Close the front of a thermal camera's housing and hold its window; 200 a year. Positions in mm from the line of sight, y up.

The housing's end is a half circle of radius 55 about y 3, with straight sides down to y −27 and then sloping in to ±33 at y −60. A sun shield hugs the crown, so stay within this outline. M4 threads are at (±41, 27) and (±39, −38), with a rubber gasket between.

The window comes in a round bezel: a 70 mm rim, 3 mm thick, and a 63.6 mm tail that reaches 6 mm back from your outer face. The lens, 44 mm across, stands 4 mm forward of your inner face and mustn't touch the bezel. The camera's shelf hangs on your inner face by two M3 screws at (±13, −46). It works in rain.

Thickness comes first: 4 mm of lens, 1 mm of air and 6 mm of bezel make 11 mm.

The cap is milled from 6061 plate in two set-ups and powder-coated. Its outline equals the housing's, so the sun shield slides over both. A 64 mm hole takes the bezel's tail, and a 70.2 mm recess, 3 mm deep, takes the rim flush with the face. The 3 mm ledge between the two carries the adhesive that seals it.

The four M4 heads are sunk 4.4 mm, leaving 6.6 mm under each to press on the gasket. The shelf's M3 threads are blind and 7 mm deep. With the drill's lead, 3 mm of metal remains in front of them, so no water can follow a screw. The camera and its shelf come out with the cap as one unit.

CAD program (build123d, mm):

```python
"""Thermal front."""

from functools import cache
from build123d import *

PITCH = {3: 0.5, 4: 0.7, 5: 0.8, 6: 1, 8: 1.25}
CLEAR = {3: 3.4, 4: 4.5, 5: 5.5, 6: 6.6, 8: 9}
CAP_HEAD = {3: 5.5, 4: 7, 5: 8.5, 6: 10, 8: 13}
HOUSING_R = 55
HOUSING_CROWN = 3
HOUSING_KNEE = -27
HOUSING_BOTTOM = -60
HOUSING_FOOT = 33
CAP_T = 11
CAP_SINK = 4.4
HOUSING_PORTS = [(s * x, y) for x, y in ((41, 27), (39, -38)) for s in (-1, 1)]
WINDOW_D = 70
WINDOW_T = 3
APERTURE = 64
SLED_SCREWS = (13, -46)


def frame(origin, z=(0, 0, 1), x=None):
    """A place whose z axis points out of the face."""
    return Location(Plane(origin, x_dir=x, z_dir=z))


def on(points, z=0, down=False):
    return [frame((x, y, z), (0, 0, -1 if down else 1), (1, 0, 0)) for x, y in points]


def both_sides(points):
    """The half outline, and its mirror image about the y axis."""
    return [*points, *[(-p[0], *p[1:]) for p in reversed(points)]]


def drill(places, diameter, depth):
    with Locations(*places):
        Hole(diameter / 2, depth)


def tap(places, size, depth):
    """A blind thread, with its core drilled two pitches deeper."""
    drill(places, size, depth)
    drill(places, round(size - PITCH[size], 1), depth + 2 * PITCH[size])


def counterbore(places, size, sunk, depth):
    drill(places, CLEAR[size], depth)
    drill(places, CAP_HEAD[size] + 1, sunk)


def housing_outline(inset=0):
    r, mitre = HOUSING_R - inset, 0.3 * inset
    with BuildSketch() as sketch:
        with BuildLine():
            Polyline(*both_sides([(r, HOUSING_CROWN), (r, HOUSING_KNEE + mitre), (HOUSING_FOOT - 0.53 * inset, HOUSING_BOTTOM + inset)]))
            ThreePointArc((-r, HOUSING_CROWN), (0, HOUSING_CROWN + r), (r, HOUSING_CROWN))
        make_face()
        fillet([v for v in sketch.vertices() if v.Y < 0], 4)
    return Sketch([f if f.normal_at().Z > 0 else -f for f in sketch.faces()])


def housing_cap(proud=0):
    with BuildPart() as cap:
        extrude(housing_outline(-proud), amount=CAP_T)
        counterbore(on(HOUSING_PORTS, CAP_T), 4, CAP_SINK, CAP_T)
    return cap.part


SLED_HOLES = [(-SLED_SCREWS[0], SLED_SCREWS[1]), SLED_SCREWS]


@cache
def make_thermal_front():
    with BuildPart() as cap:
        add(housing_cap())
        drill(on([(0, 0)], CAP_T), APERTURE, CAP_T)
        drill(on([(0, 0)], CAP_T), WINDOW_D + 0.2, WINDOW_T)
        tap(on(SLED_HOLES, down=True), 3, 7)
    return cap.part


result = make_thermal_front()
```
